Each end of a servo rotor needs a ring of spare metal into which balancing holes can be drilled.

- Shaft: seat of 16.55 mm diameter (v6: 16.539 to 16.550 mm), up to a shoulder. The ring stops on the shoulder, with its inner face 0.05 mm from the ends of six magnets.
- The magnets are wrapped in a thin fibre band, 24.0 mm outside.
- The rotor, held between centres, slides lengthwise into a stator bore of 25 mm, pulled sideways by its magnets. The ring must keep the band from touching.
- Axial room: 10 mm from the magnets' ends.
- Runs at up to 8,000 rpm and 125 °C, and must stay tight on the steel shaft.
- It must not lead flux from magnet to magnet.
- 40,000 a year, two per motor.

A steel ring across the magnets' ends would short part of their flux, so the ring is brass. C360 turns quickly from bar and drills cleanly at balancing.

The outside is 24.4 mm: 0.2 mm proud of the band on the radius, and still 0.3 mm clear of the stator. The ring, not the fibre, rubs if the rotor is pulled aside. It can't guard against tilt: while only the leading ring is in the bore, 0.2 mm of tilt between that ring and the bore's edge can lay the band on the edge. The centres must keep the rotor straight.

The bore is 16.5 mm, a press fit of 0.05 mm at the tightest. Brass outgrows steel by about 0.015 mm here at 125 °C. With an H7 bore, up to 16.518 mm, the loosest pair would start at 0.021 mm and keep only 0.006 mm, which the roughness of the two surfaces can use up. So the bore must be held to 16.50 to 16.51 mm: at least 0.014 mm is then left, and the ring stays tight. The fit stretches the bore by 0.3%, close to the elastic limit of half-hard brass, so a softer bar won't do.

The ring is 3.5 mm thick with nearly 4 mm of radial wall to drill. Both bore edges have the same 0.5 mm chamfer, so it can be pressed on either way round.

CAD program (FreeCAD, mm):

```python
"""Balance ring."""

import FreeCAD as App
import Part
from FreeCAD import Vector

LEAD_IN, BREAK = 0.5, 0.2
BALANCE_BORE, BALANCE_D, BALANCE_T = 16.5, 24.4, 3.5  # proud of the band, so that the ring touches the stator first if the rotor is pulled aside


def section(*points):
    """Half section of a round piece, from (diameter, z) corners."""
    corners = [Vector(d / 2, 0, z) for d, z in points]
    return Part.Face(Part.makePolygon(corners + corners[:1]))


ring = section((BALANCE_BORE + 2 * LEAD_IN, 0), (BALANCE_D - 2 * BREAK, 0), (BALANCE_D, BREAK), (BALANCE_D, BALANCE_T - BREAK), (BALANCE_D - 2 * BREAK, BALANCE_T),
               (BALANCE_BORE + 2 * LEAD_IN, BALANCE_T), (BALANCE_BORE, BALANCE_T - LEAD_IN), (BALANCE_BORE, LEAD_IN)).revolve(Vector(0, 0, 0), Vector(0, 0, 1), 360)

result = ring
Part.show(result)
```
